The sloping control panel of a lab instrument needs a front skin that closes it against spills and wiping. Datum: on the panel's face, midway across and 5.9 mm down the slope from its upper edge, taken sharp; x across, y up the slope.

- It lies in a recess 0.5 mm deep, from y = 0.8 to −72.8 at its floor. The recess's walls follow the mould's upward draw, so at the panel's face both ends lie 0.63 mm further up the slope. The recess is 149.6 mm wide at the top and 143.6 mm at the bottom, with 3.8 mm corners. Nothing may stand above the panel's face.
- A clear pane, 73×44 mm, lies flush with the recess floor at (0, −27.5). The display behind it needs a clear view of 61×32 mm, and the pane's edge must be sealed.
- Four round keys, 9.6 mm across, move through the panel at x = −48, −26.7, −5.4 and 15.9, y = −60.5. Behind the panel, each key's own silicone sleeve seals its hole.
- A 7 mm encoder neck comes through at (50.5, −55). An O-ring behind the panel seals it.
- Five moulding slots in the recess floor, near the panel's screws, must be covered.
- Cleaning is with soap or 70% ethanol.
- Make 2,000 a year.

One flat film can close the slots and the pane's edge together, so I use 0.5 mm self-adhesive polyester, which stands soap and ethanol. Its thickness equals the recess's depth, so it ends flush and leaves no raised edge for a cloth to catch.

The outline is 148 mm wide at the top, 142 mm at the bottom and 72 mm high, with 3 mm corners. That leaves about 0.8 mm to the recess all round at its floor, for laying it by hand. The keys set its place: their holes allow only 0.25 mm, so the film is centred round them and not pushed against the recess's top or sides, where it would foul them by about 0.55 mm.

The lower edge is too tight as drawn. There the recess's wall leans over the floor and leaves the film only 0.17 mm at the panel's face, less than the keys' 0.25 mm of play, so the film can catch on it and stand proud. The film's lower edge must move up by 0.5 mm, to y = −71.5, which leaves 0.67 mm there and still 5.9 mm of film below the keys.

The display opening is 61×32 mm. The film laps the 73×44 mm pane by 6 mm on every side, and this glued border is the seal. Besides the display opening there are only the holes that something passes through: four of 10.1 mm, which give the keys 0.25 mm all round, and one of 7.6 mm for the encoder's neck. The moulding slots stay under unbroken film.

A steel-rule die cuts outline and openings. The narrowest strip, below the keys, is 6.4 mm wide, so it doesn't tear or stretch in handling.

CAD program (FreeCAD, mm):

```python
"""Overlay."""

import FreeCAD as App
import Part
from FreeCAD import Vector

OVERLAY_TOP, OVERLAY_FOOT, OVERLAY_L, OVERLAY_R, FILM = 148, 142, 72, 3, 0.5
SCREEN, SCREEN_AT = (61, 32), (0, -27.5)
KEYS = [(-48 + 21.3 * i, -60.5) for i in range(4)]
KEY_D = 9.5
KNOB_AT = (50.5, -55)
KEY_HOLE = KEY_D + 0.6
KNOB_HOLE = 7.6


def round_corners(plate, radius):
    """Fillet the upright edges of a plate of film."""
    corners = [e for e in plate.Edges if abs(e.CenterOfMass.z - FILM / 2) < 1e-6]
    return plate.makeFillet(radius, corners)


def holes(places, d, z0, z1):
    return [Part.makeCylinder(d / 2, z1 - z0, Vector(x, y, z0)) for x, y in places]


def overlay_outline():
    top, foot, y = OVERLAY_TOP / 2, OVERLAY_FOOT / 2, -OVERLAY_L
    points = [Vector(-top, 0, 0), Vector(-foot, y, 0), Vector(foot, y, 0), Vector(top, 0, 0)]
    return Part.Face(Part.makePolygon(points + points[:1]))


overlay = round_corners(overlay_outline().extrude(Vector(0, 0, FILM)), OVERLAY_R)

corner = Vector(SCREEN_AT[0] - SCREEN[0] / 2, SCREEN_AT[1] - SCREEN[1] / 2, 0)
screen = round_corners(Part.makeBox(SCREEN[0], SCREEN[1], FILM, corner), 2)
overlay = overlay.cut(screen)

for hole in holes(KEYS, KEY_HOLE, 0, FILM) + holes([KNOB_AT], KNOB_HOLE, 0, FILM):
    overlay = overlay.cut(hole)

result = overlay
Part.show(result)
```
